A folding stay holds up the lid of a solvent washer. In a fire it must let go, and your part is where that happens. It is welded to a flat steel rib, 54 mm wide, under the lid.

The stay's 6 mm pin lies parallel to the rib's face, 20 mm from it. A fusible link, 16 mm wide with holes 44 mm apart, ties the pin to a pressed 6 mm stud at the same height. The link's soldered lap is the middle 20 mm, and heat must reach both sides of it. Once it melts, the pin must slide away from the stud, parallel to the rib, and out. The pin leaves room for 3.6 mm of upstand, coating included.

The stay pushes with 45 N, or 480 N if someone pulls the locked lid, mostly along the link. One per washer, 4,000 a year.

The pin must be held by the link alone, so it can't sit in a closed hole. One horn of the bracket has a jaw 7 mm wide, open on the side away from the stud. The 6 mm pin keeps 1 mm of play there for coating and dirt. The other horn has a drilled 6 mm hole for the pressed stud.

Between the horns I cut a gap 20 mm wide, starting 12 mm above the rib. It uncovers the soldered lap from behind, so flame reaches both faces.

The bracket is 3 mm DC01, laser cut and folded once, with a 28 mm foot for the spot welds. The stud's horn is 23 mm wide. With 480 N acting 8 mm above its root it bends at about 15 MPa, so the link is the weak member, not the bracket. Powder coat follows welding, with the working faces masked.

The part in CadQuery (millimetres):

```python
"""Stay bracket. One horn has the jaw, the other the stud of the fusible link; between them the flame reaches both faces of the link."""

import cadquery as cq

STAY_T = 3
EYE_R = 11
LUG_H, LUG_FOOT, STAY_R, JAW_W = 20, 28, 2, 7
FUSE_L = 44
FUSE_W = 16
FUSE_LAP = 20
PIN_D = 6
PIN_HOLE = 6.4

drilled = True

top = LUG_H + EYE_R

# Bent sheet: upright lug and foot
part = (
    cq.Workplane("YZ")
    .polyline([(0, top), (0, 0), (LUG_FOOT, 0), (LUG_FOOT, STAY_T), (STAY_T, STAY_T), (STAY_T, top)])
    .close()
    .extrude(FUSE_L / 2 + EYE_R, both=True)
)
part = part.edges(cq.selectors.NearestToPointSelector((0, 0, 0))).fillet(STAY_R + STAY_T)
part = part.edges(cq.selectors.NearestToPointSelector((0, STAY_T, STAY_T))).fillet(STAY_R)
part = part.edges("|Y").edges(">Z").fillet(4)

# Jaw, open at the side
part = (
    part.copyWorkplane(cq.Workplane("XZ"))
    .center(-FUSE_L / 2 - EYE_R, LUG_H)
    .slot2D(2 * EYE_R + PIN_HOLE, JAW_W)
    .cutBlind(-STAY_T)
)

# Flame opening between the horns
opening = cq.Sketch().rect(FUSE_LAP, 2 * EYE_R + FUSE_W).vertices().fillet(4)
part = (
    part.copyWorkplane(cq.Workplane("XZ"))
    .center(0, top)
    .placeSketch(opening)
    .cutBlind(-STAY_T)
)

if drilled:
    part = (
        part.copyWorkplane(cq.Workplane("XZ"))
        .pushPoints([(FUSE_L / 2, LUG_H)])
        .hole(PIN_D)
    )

result = part
```
